This part gives a thin-walled conveyor frame something solid to pivot on. There is one at each side, 80 a year.

The frame's side wall is 3 mm steel sheet. Measuring outward from its inner face, a fixed chassis plate begins at 18 and is 9.5 thick. In that plate's 25 mm bore turns a flanged bronze sleeve. An M12 screw from outside must clamp the sleeve's inner end, 25 across, hard against your part, so that sleeve and frame turn together. Nothing may project inside the wall, where the belt runs.

The frame rocks about 7° each way in steps. At the lifting drive's limit, each pivot sees up to 6 kN across its axis. The part is welded to the frame and painted.

Sheet of 3 mm can hold neither an M12 thread nor a clamped joint, so a thick disc is welded through the wall. I cut it from 15.88 S355 plate by laser, 50 in diameter, with a central hole for the M12 thread.

Set flush with the wall's inner face, it leaves the belt's side clear and stops 2.1 short of the chassis plate, so the two never rub. The thickness also gives the screw more than one diameter of thread.

The diameter is set by the sheet. The 6 kN acts about 21 outside the wall and tries to twist the disc out with 126 N m. Round a 50 mm ring, a 3 mm weld throat sees about 21 MPa. The disc's plain outer face also gives the 25 mm sleeve a full seat.

With the disc alone the weld would hold, but the sheet beside it would not. At the drive's limit, bending round the disc's edge would reach about 6 x 126,000 / (2π x 25 x 3²) = 535 MPa, and the wall's S235 yields at 235. So the part has a second piece, a 6.35 S355 plate 200 across, welded round the disc and, round its rim, to the wall's outside. It sees about 120 MPa at the disc, or 240 if only the side away from the wall's edge bears, and yields at 355. Behind it the conveyor's foot pan is welded from wall to wall and takes the bending on, which spares the sheet beyond.

The plate stays more than 8 clear of the chassis plate. The wall's edge passes 42 from the pivot, so the plate is cut off below, 4 to 6 inside that edge, which leaves room for the weld. Its two halves are alike, so the same part, turned over, fits the other side.

The part in FreeCAD (millimetres):

```python
"""Pivot boss."""

import FreeCAD as App
import Part
from FreeCAD import Vector

PIVOT_BOSS_D = 50
PIVOT_BOSS_LONG = 15.88
WALL = 3.04     # the frame's sheet; Z runs outward from its inner face
PIVOT_PLATE_D = 200
PIVOT_PLATE = 6.35

boss = Part.makeCylinder(PIVOT_BOSS_D / 2, PIVOT_BOSS_LONG)

# The plate lies on the wall and inside its edge; disc and plate are welded, and drawn as one
disc = Part.makeCylinder(PIVOT_PLATE_D / 2, PIVOT_PLATE, Vector(0, 0, WALL))
corners = [(-13, -36), (13, -36), (225, 120), (-225, 120)]
outline = Part.makePolygon([Vector(x, y, WALL) for x, y in corners + corners[:1]])
plate = disc.common(Part.Face(outline).extrude(Vector(0, 0, PIVOT_PLATE)))

hole = Part.makeCylinder(12 / 2, PIVOT_BOSS_LONG)

result = boss.fuse(plate).removeSplitter().cut(hole)
Part.show(result)
```
